A robot's brush head tilts on two pins, and its weight tips it forward. This part is the lever behind the pins that holds the head at its set height.

- Datum: the rear face of the head's beam, and the glass for heights. The beam spans 60 to 100 mm and has a T-slot for M5 along its length at 90 mm.
- An M6 hand screw presses down on the lever 42 mm behind the beam. At the middle setting its tip is at 70 mm.
- When the head rides up, the lever comes down on a rubber buffer 15 mm across, straight below the screw, with its top at 57 mm.
- A bracket wall stands 61 mm behind the beam.
- Load from the screw: about 300 N at rest, 600 N with bounce.
- Wet, outdoors. 300 a year.

Two flat faces at right angles are all that the job needs, one on the beam and one under the screw, so a length of standard 50 x 50 x 6 mm aluminium angle does it. It is sawn to 80 mm and drilled. No bending or welding is involved.

The horizontal leg lies between 64 and 70 mm, with its top at the screw's tip and 7 mm of travel above the buffer. It ends 11 mm short of the bracket wall. At 600 N the leg bends by 600 × 36 = 21.6 N m at its root. An 80 x 6 mm section has a modulus of 480 mm³, so the stress is 45 MPa.

The other leg points up. The load then tries to tip the angle about its lower corner, and the screws in the slot, 26 mm above, resist with 600 × 42 / 26 = 970 N. Four M5 screws share that at about 240 N each, which spares the slot's lips. The piece is tumbled and powder-coated.

The model, in build123d:

```python
"""Tail. The head's weight presses it up against the hand screw. The angle's corner lies on the x axis,
which runs along the beam's rear face, 64 mm above the glass; y points backward from the beam, z up."""

from build123d import *

CLEAR = {3: 3.4, 4: 4.5, 5: 5.5, 6: 6.6}  # clearance holes for metric screws, by thread diameter
BEAM_Z = 80
BEAM_CELL = 20
SLOT_Z = (BEAM_Z - BEAM_CELL / 2, BEAM_Z + BEAM_CELL / 2)
TAIL_W, TAIL_LEG, TAIL_T, TAIL_Z, TAIL_SCREW_X = 80, 50, 6, 64, (-30, -10, 10, 30)  # angle bar
X = Vector(1, 0, 0)
Y = Vector(0, 1, 0)


def facing(at, z, x=None):
    """A place at a point, with its z axis along z."""
    return Location(Plane(origin=at, z_dir=z, x_dir=x or (Y if abs(Vector(z).X) > 0.9 else X)))


def outline(*corners):
    """A sketch through corners (x, y) or (x, y, radius)."""
    with BuildSketch() as sketch:
        Polygon(*[c[:2] for c in corners], align=None)
        for x, y, *radius in corners:
            if any(radius):
                fillet(sketch.vertices().sort_by_distance((x, y, 0))[0], radius[0])
    return sketch.sketch


with BuildPart() as tail:
    extrude(Plane.YZ * outline((0, 0), (TAIL_LEG, 0), (TAIL_LEG, TAIL_T), (TAIL_T, TAIL_T), (TAIL_T, TAIL_LEG), (0, TAIL_LEG)), TAIL_W / 2, both=True)
    with Locations(*[facing((x, TAIL_T, SLOT_Z[1] - TAIL_Z), Y) for x in TAIL_SCREW_X]):
        Hole(CLEAR[5] / 2, TAIL_T)

result = tail.part
```
